This part carries a robot's camera turret, lets it turn without end and brings its leads down into a watertight hull. 100 a year.

- Datum: the deck's top on the turning axis, z up.
- Turret: its floor is at z = 14, with a 24.2 mm locating hole and four M3 inserts on a 40 mm circle.
- Two bearings, 25 × 37 × 7, have their lower faces at z = -36 and -8.5. They are already in their housing when the turret is lowered in by hand.
- A lip seal for a 28 mm shaft lies from z = 1.7 to 8.7. The housing ends at z = 9.
- A belt pulley from z = -62.3 up to the lower bearing drives it with 1.5 N m.
- A slip ring capsule, 15.4 mm across, lies from z = -60 to -24. An M16 × 1.5 cable gland seals the four leads above it.
- Knock: 135 N sideways, 130 mm above the deck.

Everything here shares one axis, so it is a turned part, in 6061-T6. Both bearing seats, the seal's track and the slip ring's bore are cut in one chucking and run true to each other.

The journal is 24.99 mm, so it slides into the bearings by hand. Above them it steps up to 28 mm: the step rests on the upper bearing and the larger diameter is the seal's track. At the lower end a circlip groove holds pulley and bearings together, and a flat takes the pulley's torque.

The 15.5 mm bore ends at a shoulder at z = -24, which places the slip ring. The top is threaded 10 mm deep for the gland.

A 50 mm flange, 3 mm thick, bolts to the turret with four countersunk screws from below. It clears the housing by 2 mm.

The knock puts 16 N m on the flange and about 220 N on its worst screw, 6 mm from the flange's root: 1,320 / (20 × 3² / 6) = 44 MPa. The opposite side is worse: there the turret tips on the flange's rim and presses it with the pull of all four screws, about 485 N, 11 mm from the root. Over the root's width of 28 mm that makes 5,335 / (28 × 3² / 6) = 127 MPa. 6061-T6 yields at about 240 MPa, so the flange holds.

CAD program (build123d, mm):

```python
"""Pan spindle."""

import math
from build123d import *

M3_CLEAR = 3.4
M3_SINK = 6.9
PAN_BEARING = (25, 37, 7, 28.8)  # 6805
PAN_BEARING_Z = (-36, -8.5)
PAN_SEAL = (28, 40, 7)
HOUSING_FLANGE = (62, 3, 55)  # diameter, thickness, screw circle
SKIRT = (35, 14)  # the recess in the turret's foot: radius, height
SPINDLE_FLANGE = (50, 3, 40)
SPINDLE_PILOT = (24, 4)
SPINDLE_BORE = 15.5  # takes the slip ring
SPINDLE_END = -66
SPINDLE_D = 24.99  # g6: the turret slides into its bearings by hand
SPINDLE_FLAT = (11.3, -42)  # from the axis, up to
PAN_CLIP = (23.9, 1.2, 4.4, 3, 2, 4, 4.2)  # DIN 471 25 x 1.2
PAN_CLIP_W = 1.5
PULLEY_Z = (-62.3, -49.8)
HORN = (20, 13.6, 17.1, 14)  # disc diameter, from, to, screw circle
SLIP_RING = (15.4, -60, -24)  # capsule, bonded into the spindle against a shoulder: diameter, from, to
GLAND = (16, 1.5, 8)  # cable gland M16 x 1.5 in the spindle's top: thread, pitch, length
GLAND_CORE = GLAND[0] - GLAND[1]
GLAND_DEPTH = 10  # of the spindle's thread
SPINDLE_TOP = SKIRT[1] + SPINDLE_PILOT[1]
SUB = Mode.SUBTRACT


def polar(r, angle):
    return r * math.cos(math.radians(angle)), r * math.sin(math.radians(angle))


HOUSING_SCREWS, SPINDLE_SCREWS, HORN_SCREWS = ([polar(d / 2, 45 + 90 * k) for k in range(4)] for d in (HOUSING_FLANGE[2], SPINDLE_FLANGE[2], HORN[3]))


def turned(outline):
    """A body of revolution about z through (radius, z) corners."""
    with BuildPart() as body:
        with BuildSketch(Plane.XZ):
            with BuildLine():
                Polyline(outline, close=True)
            make_face()
        revolve(axis=Axis.Z)
    return body.part


def ring(inside, outside, z0, z1):
    return turned([(inside / 2, z0), (outside / 2, z0), (outside / 2, z1), (inside / 2, z1)])


def spindle_outlines():
    """(radius, z) of the spindle: from its lower end up to the flange, and from its top down to the flange."""
    journal, track, flange, pilot = SPINDLE_D / 2, PAN_SEAL[0] / 2, SPINDLE_FLANGE[0] / 2, SPINDLE_PILOT[0] / 2
    shoulder, under, top = PAN_BEARING_Z[1] + PAN_BEARING[2], SKIRT[1] - SPINDLE_FLANGE[1], SPINDLE_TOP
    below = [(journal - 0.5, SPINDLE_END), (journal, SPINDLE_END + 0.8), (journal, shoulder), (track - 0.5, shoulder), (track, shoulder + 1.4), (track, under), (flange, under)]
    above = [(pilot - 0.5, top), (pilot, top - 0.5), (pilot, SKIRT[1]), (flange, SKIRT[1])]
    return below, above


below, above = spindle_outlines()
bore, core, top, seat = SPINDLE_BORE / 2, GLAND_CORE / 2, SPINDLE_TOP, SLIP_RING[2]
with BuildPart() as spindle:
    add(turned(below + above[::-1] + [(core, top), (core, seat), (bore, seat), (bore, SPINDLE_END + 0.8), (bore + 0.8, SPINDLE_END)]))
    with Locations((0, 0, top)):
        Hole(GLAND[0] / 2, GLAND_DEPTH)  # M16 x 1.5
    add(ring(PAN_CLIP[0], PAN_SEAL[0], PULLEY_Z[0] - PAN_CLIP_W, PULLEY_Z[0]), mode=SUB)
    with Locations((0, SPINDLE_FLAT[0], SPINDLE_FLAT[1])):
        Box(20, 5, 30, align=(Align.CENTER, Align.MIN, Align.MAX), mode=SUB)
    with Locations(Plane(origin=(0, 0, below[-1][1]), x_dir=(1, 0, 0), z_dir=(0, 0, -1))), Locations(SPINDLE_SCREWS):
        CounterSinkHole(M3_CLEAR / 2, M3_SINK / 2, depth=5, counter_sink_angle=90)

result = spindle.part
```
